- Datum: the underside of a camera head's rotating arm. Sizes run down from it along the vertical pan axis.
- The axle joins the arm's hub to two bearings in a fixed post and lets two coiled leads, 14.1 mm across the coil, pass up its middle.
- Arm: a 25.4 mm hole in a 1.6 mm wall, to be centred.
- Hub, 0 to 7.5: bore 25.4 mm, with a 28.1 mm counterbore 1.5 deep on the arm's side. It must not turn or slip off.
- Gear, 7.5 to 13.85: bore 25.4 mm, screwed to the hub.
- Bearings, bore 25 mm: 16.35 to 20.35 and 47.85 to 51.85.
- A DIN 471 ring for a 25 mm shaft, 1.2 thick, starts at 55.15.
- At 34, two screw heads of 4.65 mm must pass beside the axle, 14 mm from its axis.
- Load: 35 N along the axis in either direction, 2.7 N m bending. Dry; 300 a year.

All the surfaces are round and share one axis, so this is a turned part in 6061-T6, left bright.

The hub seat is 25.46 mm, a 0.06 mm press in the 25.4 bore. A 27.5 mm lip, 1.5 mm thick, sits in the hub's counterbore and carries the arm's weight when the head hangs, so the press fit doesn't have to. A 25.3 mm pilot, 1.4 mm long, centres the arm without coming through its wall.

The gear slides on at 25.39 mm. From there the axle drops to 24.99 mm for the bearings, with a 23.9 mm groove for the ring and 2 mm of metal beyond it.

The passing screw heads come within 14 − 2.33 = 11.67 mm of the axis. A 23 mm waist clears them by 0.17 mm; the full 25 mm would block them. With a 21 mm bore the waist wall is 1 mm thick, and 2.7 N m gives about 7 MPa there. The bore leaves loose room round the coil.

The part in CadQuery (millimetres):

```python
"""Pan axle, drawn upside down: z = 0 is the arm's underside, and +z runs down into the post."""

import cadquery as cq

LEAD_IN = 0.3
AXLE_D, AXLE_BORE, AXLE_TAIL = 25.4, 21, 2
WAIST_D, WAIST_L, WAIST_RAMP = 23, 4, 2.5
AXLE_PRESS = 0.06
AXLE_PLAY = 0.01
LIP_D = 27.5
LIP_T = 1.5
PILOT_D = 25.3
PILOT_L = 1.4
HUB_T = 7.5
BEARING_BORE = 25
BEARING_FLANGE_T = 1
SPACER_T = 2.5
SHIM_T = 0.8
RING_T = 1.2
GROOVE_D = 23.9
GROOVE_W = 1.3
GEAR_T = 6.35
GEAR_BACK = HUB_T + GEAR_T
HOUSING_AT = GEAR_BACK + SPACER_T + BEARING_FLANGE_T
FACE_AT = 29.5
CLAMP_T = 9
CLAMP_AT = FACE_AT + CLAMP_T / 2
CARRIER_SPAN = 33.5


def ring_at(span):
    """Where the retaining ring begins, on a housing that is span long."""
    return HOUSING_AT + span + BEARING_FLANGE_T + SPACER_T + SHIM_T


span = CARRIER_SPAN

length = ring_at(span) + RING_T + AXLE_TAIL
tube = (
    cq.Workplane("XY", origin=(0, 0, -PILOT_L))
    .circle(PILOT_D / 2).extrude(PILOT_L)  # centres the arm
    .faces(">Z").workplane()
    .circle(LIP_D / 2).extrude(LIP_T)  # carries the head when it hangs
    .faces(">Z").workplane()
    .circle((AXLE_D + AXLE_PRESS) / 2).extrude(HUB_T - LEAD_IN - LIP_T)  # press seat of the hub
    .faces(">Z").workplane()
    .circle((AXLE_D - AXLE_PLAY) / 2).extrude(GEAR_BACK - HUB_T)
    .faces(">Z").workplane()
    .circle((BEARING_BORE - AXLE_PLAY) / 2)
    .extrude(length - GEAR_BACK + LEAD_IN)  # the 1 inch axle is turned down for catalogue bearings
    .faces(">Z").workplane()
    .hole(AXLE_BORE)
    .faces("<Z or >Z").edges().chamfer(LEAD_IN)
)

groove = (
    cq.Workplane("XY", origin=(0, 0, length - AXLE_TAIL))
    .circle(AXLE_D).circle(GROOVE_D / 2)
    .extrude(-GROOVE_W)
)

# waist that the clamp screws pass
half = [(AXLE_D, WAIST_L / 2 + WAIST_RAMP), (BEARING_BORE / 2, WAIST_L / 2 + WAIST_RAMP), (WAIST_D / 2, WAIST_L / 2)]
waist = (
    cq.Workplane("XZ", origin=(0, 0, CLAMP_AT))
    .polyline(half + [(r, -z) for r, z in reversed(half)]).close()
    .revolve(360, (0, 0, 0), (0, 1, 0))
)

result = tube.cut(groove).cut(waist)
```
